Two upright side plates, inner faces 122 mm apart, carry a crane's boom and the foot of its lift cylinder on a slewing base. From the slewing axis (x forward) and the floor, each plate holds the boom's 30 mm heel pin at x = −25, height 1,873, a 25 mm tie bar at x = 2, height 1,756, and a 39 mm bush for the cylinder at x = 218, height 1,377; the base spans 1,591 to 1,610, with an arm along each plate's outer face from x = 162 to 272, and a slewing drive of 158 mm radius below it. The cylinder pushes down on each plate with 15 kN, or 35 kN at relief pressure, and at the ends of slewing a fixed horn, reaching 186 mm from the axis at height 1,465, presses on one plate's outer face with 9.8 kN, from the slewing drive's peak of 1,700 N m at 174 mm. Sixty plates a year.

The cylinder's foot lies below the base and the boom's heel above it, so one plate links them and most of the cylinder's force closes within it. The lower part passes in front of the slewing drive, with its rear edge at x = 163. As the plates stand 61 mm to each side of the axis, that edge is 16 mm clear.

The slewing stop sets the thickness. 9.8 kN acting 126 mm below the base bends the plate sideways with 1.23 kN m. Over 131 mm of width, 12 mm gives about 390 MPa. That is 35 MPa above the yield of S355, in which the plate would stay bent, so it is cut from S690QL, which yields at 690 MPa. This steel softens if welded too hot, and the bending is greatest beside the welds to the base, so these are laid in small runs within the steelmaker's heat limits. At 10 mm the stress would be 565, which leaves too little for a knock against the stop. The cylinder's pull adds only about 40 MPa even at relief pressure.

The outline is laser-cut. The heel and bush holes are bored before welding, and two 6.6 mm holes hold the plate for that boring; the base's arms cover them later. Both plates are then welded in a jig, round gauges through their bores, because the pins need true alignment.

CAD program (FreeCAD, mm):

```python
"""Turret cheek, drawn lying flat: x runs forward from the slewing axis, y is the height above the floor, and z is the thickness."""

import math
import FreeCAD as App
import Part
from FreeCAD import Vector

CLEAR = {3: 3.4, 4: 4.5, 5: 5.5, 6: 6.6, 8: 9, 10: 11, 12: 13.5, 16: 17.5}
WELD_GAP = 0.1
COLUMN_Z = (165, 1455)
FLANGE_PLATE = 20
SEAT_STOCK = 0.4
FLANGE_T = FLANGE_PLATE - SEAT_STOCK
SLEW_Z = COLUMN_Z[1] + FLANGE_T
SLEW_H = 116
TURRET_Z = SLEW_Z + SLEW_H
CHEEK_Z = TURRET_Z + FLANGE_T
CHEEK_T = 12  # steel S690QL: the slewing stop would leave S355 bent
LOBE_X = 163
HEEL = (-25, 1873)
LIFT_FOOT = (218, 1377)
TIE_BAR = (2, 1756)
TIE_BAR_D = 25
HEEL_PIN = 30
TRUNNION_BUSH_D = 39
CHEEK_CLAMPS = [(x, CHEEK_Z - 10) for x in (185, 255)]  # hold the cheek for boring


def rounding(before, corner, after, radius):
    """Start, middle and end of the arc that rounds a corner."""
    come, go = (corner - before).normalize(), (after - corner).normalize()
    angle = come.getAngle(go)
    back = radius * math.tan(angle / 2)
    middle = corner + (go - come).normalize() * (math.hypot(radius, back) - radius)
    return corner - come * back, middle, corner + go * back


def face_through(turns):
    """A face whose rim runs through points, and through arcs given by three points."""
    edges = []
    for turn, following in zip(turns, turns[1:] + turns[:1]):
        if len(turn) == 3:
            edges.append(Part.Arc(*turn).toShape())
        if (turn[-1] - following[0]).Length > 1e-6:
            edges.append(Part.LineSegment(turn[-1], following[0]).toShape())
    return Part.Face(Part.Wire(edges))


def outline(*corners):
    """A face through corners (x, y), or (x, y, radius) where they are rounded."""
    spots = [Vector(corner[0], corner[1], 0) for corner in corners]
    turns = []
    for k, corner in enumerate(corners):
        if len(corner) > 2:
            turns.append(rounding(spots[k - 1], spots[k], spots[(k + 1) % len(spots)], corner[2]))
        else:
            turns.append((spots[k],))
    return face_through(turns)


def holes(diameter, spots):
    """Through holes along z."""
    return [Part.makeCylinder(diameter / 2, CHEEK_T + 2, Vector(x, y, -1)) for x, y in spots]


part = outline((-100, CHEEK_Z), (LOBE_X, CHEEK_Z), (LOBE_X, 1320, 56), (280, 1320, 56), (298, 1500, 600), (290, 1690, 230), (120, 1828, 600), (-5, 1912, 50), (-66, 1912, 36)).extrude(Vector(0, 0, CHEEK_T))
part = part.cut(
    holes(HEEL_PIN, [HEEL])
    + holes(TRUNNION_BUSH_D, [LIFT_FOOT])
    + holes(TIE_BAR_D + 2 * WELD_GAP, [TIE_BAR])
    + holes(CLEAR[6], CHEEK_CLAMPS)
)

result = part
Part.show(result)
```
